This block rides on a wafer robot's lift and carries the drive that turns the arm. Positions are from the turning axis, x right and y back; heights are from its top.
- Reducer: 64 mm body, 28.5 deep, under a flange with twelve M3 screws on a 74 mm circle. Its axis must stand parallel to the lift.
- Carriage plate at y 44: M5 screws at x ±28, heights -7 and -21; 4 mm dowels at x ±18, height -14.
- Nut block at x 45, y -2 and 38: M4 screws at heights -4 and -18, 4 mm dowels at -11. It pushes up or down with an estimated 1.6 kN.
- Stop post on top: M5 screws in 5.5 mm holes at (±8, -54.5); a tenon 5.8 wide, 14 long and 4 high enters from the front. Blow: an estimated 2.1 kN sideways, 42 mm up.
- Turning motor's plate beneath: M4 at (-39, ±28). That motor's face is at x -47.4.
- Lift motor: 40 mm square, turned 45°, centred at (49.6, -50.7).
- Cable brackets at the front.
- 300 a year.

The arm points true only if the reducer's axis follows the rails. So I mill the deck from 6061-T6 and cut the 64 mm bore, the reducer's face and the back in one set-up.

It is 28 mm high, which guides almost the whole reducer body and spaces the two rows of M5 screws 14 mm apart. The screws at x ±28 sit well to the side of the bore's middle, where there is depth for their threads. At 90 mm wide, the deck has 13 mm of wall at the bore's sides for the nut block's threads.

Two dowels carry the lift's thrust, 7 mm deep in the deck: 1,600 / (2 x 4 x 7) = 29 MPa.

The stop post's tenon gets a slot 6 mm wide, open to the front. It bears after 0.1 mm, before the screws use up their 0.25 mm of play. The blow presses its flank with 2,100 / (14 x 4) = 38 MPa.

The right front corner is cut at 45° and clears the lift motor by 5 mm. The left side clears the other motor by 2.4 mm.

The part in CadQuery (millimetres):

```python
"""Carriage deck, drawn from its underside (z 0) up to its top (z 28), from which the brief counts its heights.

DECK_Z, DECK_TOP, NUT_BLOCK_Z and the places worked out from them are heights above the robot's underside, with the lift down.
"""

import math
import cadquery as cq

CENTRE = [(0, 0)]


def polar(r, angle):
    return r * math.cos(math.radians(angle)), r * math.sin(math.radians(angle))


def circle_of(d, count, start=0):
    return [polar(d / 2, start + 360 * k / count) for k in range(count)]


def shifted(points, du=0, dv=0):
    return [(u + du, v + dv) for u, v in points]


def pair(x, y):
    return [(-x, y), (x, y)]


def from_above(z, points):
    return [cq.Location((x, y, z)) for x, y in points]


def from_below(z, points):
    return [cq.Location((x, y, z), (0, 1, 0), 180) for x, y in points]


def from_back(y, points):
    return [cq.Location((x, y, z), (1, 0, 0), -90) for x, z in points]


def from_right(x, points):
    return [cq.Location((x, y, z), (0, 1, 0), 90) for y, z in points]


PITCH = {2.5: 0.45, 3: 0.5, 4: 0.7, 5: 0.8}
EDGE = 0.3  # broken edge and lead-in of turned pieces
GRIP = 0.01  # interference of a bearing or a dowel in its seat
DOWEL_PLAY = 0.02  # in the piece that lifts off its dowels
DRILL_POINT = 0.3  # length of a 118 degree point, in drill diameters
SPINE_Y = 68
BLOCK_H = 16
PLATE_T = 8
PLATE_BACK = SPINE_Y - BLOCK_H
PLATE_FRONT = PLATE_BACK - PLATE_T
DECK_Z, DECK_TOP, DECK_W, DECK_TAB_X, DECK_FRONT = 88, 116, 90, 15, -63
DECK_RIGHT_Y, DECK_LEFT_Y = -20, -30  # its corners clear the lift motor, and reach over the theta motor's plate
DECK_SCREWS = pair(28, DECK_Z + 7) + pair(28, DECK_TOP - 7)
DECK_DOWEL, DECK_DOWEL_IN, DECK_DOWELS = 4, 6, pair(18, (DECK_Z + DECK_TOP) / 2)
SCREW_AT = (68, 18)
NUT_BLOCK_Z = 94
NUT_FOOT_HOLES = 40
NUT_BLOCK_SCREWS = shifted(pair(NUT_FOOT_HOLES / 2, NUT_BLOCK_Z + 4) + pair(NUT_FOOT_HOLES / 2, DECK_TOP - 4), SCREW_AT[1])
NUT_DOWELS = shifted(pair(NUT_FOOT_HOLES / 2, (NUT_BLOCK_Z + DECK_TOP) / 2), SCREW_AT[1])
NUT_DOWEL = 4
NUT_DOWEL_IN = 7
THETA_BODY_D = 64
THETA_FLANGE_SCREWS = circle_of(74, 12, 15)
THETA_PLATE_SCREWS = [(-39, -28), (-39, 28)]
POST_Y = -47.5
POST_T = 14
TENON_W = 6
TENON_H = 4
POST_SCREWS = pair(8, POST_Y - POST_T / 2)
SADDLE_T = 10
SADDLE_HOLES = 17
SADDLE_SCREWS = pair(SADDLE_HOLES / 2, 0)
CARRIER_BACK = -54
CARRIER_SCREWS = [((DECK_FRONT + CARRIER_BACK) / 2, DECK_Z + z) for z in (4, 11)]
HANGER_Y = -44
COLUMN_BUNDLE_D = 5.4
HANGER_X = (COLUMN_BUNDLE_D + SADDLE_T) / 2
HANGER_SCREWS = [(0, v) for v, _ in SADDLE_SCREWS]
DECK_MOUNT = (
    cq.Location((-DECK_W / 2 + 11, DECK_LEFT_Y - 11, DECK_Z + 8))
    * cq.Location((0, 0, 0), (0, 0, 1), -45)
    * cq.Location((0, 0, 0), (1, 0, 0), 90)
)


def turned(places, half_section):
    """The half section, as (r, z) corners, revolved about z at each place."""
    tool = cq.Workplane("XZ").polyline(half_section).close().revolve(360, (0, 0, 0), (0, 1, 0)).val()
    return cq.Workplane("XY").pushPoints(places).eachpoint(lambda place: tool.moved(place), True)


def stepped(places, d, depth, core, core_depth):
    """A hole over a deeper, narrower one that ends in the drill's point."""
    return turned(places, [
        (0, 0),
        (d / 2, 0),
        (d / 2, -depth),
        (core / 2, -depth),
        (core / 2, -core_depth),
        (0, -core_depth - DRILL_POINT * core),
    ])


def core_d(m):
    return round(20 * (m - PITCH[m])) / 20 if m < 4 else round(m - PITCH[m], 1)


def pilot_d(d):
    return round(d - 0.2, 1)


def tap(places, m, depth):
    """A blind thread, with its core hole three pitches deeper."""
    return stepped(places, m, depth, core_d(m), depth + 3 * PITCH[m])


def ream(places, d, depth):
    """A blind reamed hole, with room for the reamer's lead and its chips."""
    return stepped(places, d, depth, pilot_d(d), depth + 0.6)


def bore_seat(places, d, depth):
    """An H7 seat for a pilot or a bearing, with a lead-in."""
    return turned(places, [(0, 0), (d / 2 + EDGE, 0), (d / 2, -EDGE), (d / 2, -depth), (0, -depth)])


height = DECK_TOP - DECK_Z
right = [(DECK_TAB_X, DECK_FRONT), (DECK_TAB_X, DECK_RIGHT_Y - DECK_W / 2 + DECK_TAB_X), (DECK_W / 2, DECK_RIGHT_Y), (DECK_W / 2, PLATE_FRONT)]
left = [(-DECK_W / 2, PLATE_FRONT), (-DECK_W / 2, DECK_LEFT_Y), (DECK_LEFT_Y - DECK_FRONT - DECK_W / 2, DECK_FRONT)]

# Open to the front, from where the stop post slides in.
tenon_slot = (
    cq.Workplane("XY", origin=(0, 0, height))
    .center(0, (POST_Y + DECK_FRONT - 1) / 2)
    .slot2D(POST_Y - DECK_FRONT + 1 + TENON_W, TENON_W, 90)
    .extrude(-(TENON_H + 0.5))
)

deck = (
    cq.Workplane("XY")
    .polyline(right + left)
    .close()
    .extrude(height)
    .edges("|Z")
    .filter(lambda e: DECK_FRONT + 1 < e.Center().y < 0)
    .fillet(9)
)
deck = (
    deck
    .cut(bore_seat(from_above(height, CENTRE), THETA_BODY_D, height))
    .cut(tap(from_above(height, THETA_FLANGE_SCREWS), 3, 6))
    .cut(tap(from_above(height, POST_SCREWS), 5, 10.5))
    .cut(tenon_slot)
    .cut(tap(from_back(PLATE_FRONT, shifted(DECK_SCREWS, 0, -DECK_Z)), 5, 10.5))
    .cut(ream(from_back(PLATE_FRONT, shifted(DECK_DOWELS, 0, -DECK_Z)), DECK_DOWEL - GRIP, DECK_DOWEL_IN))
    .cut(tap(from_right(DECK_W / 2, shifted(NUT_BLOCK_SCREWS, 0, -DECK_Z)), 4, 8.1))
    .cut(ream(from_right(DECK_W / 2, shifted(NUT_DOWELS, 0, -DECK_Z)), NUT_DOWEL + DOWEL_PLAY, NUT_DOWEL_IN))
    .cut(tap(from_below(0, THETA_PLATE_SCREWS), 4, 10.5))
    .cut(tap(from_below(0, shifted(HANGER_SCREWS, HANGER_X, HANGER_Y)), 3, 6))
    .cut(tap(from_right(DECK_TAB_X, shifted(CARRIER_SCREWS, 0, -DECK_Z)), 3, 6))
    .cut(tap([cq.Location((0, 0, -DECK_Z)) * DECK_MOUNT], 2.5, 5))
)

result = deck
```
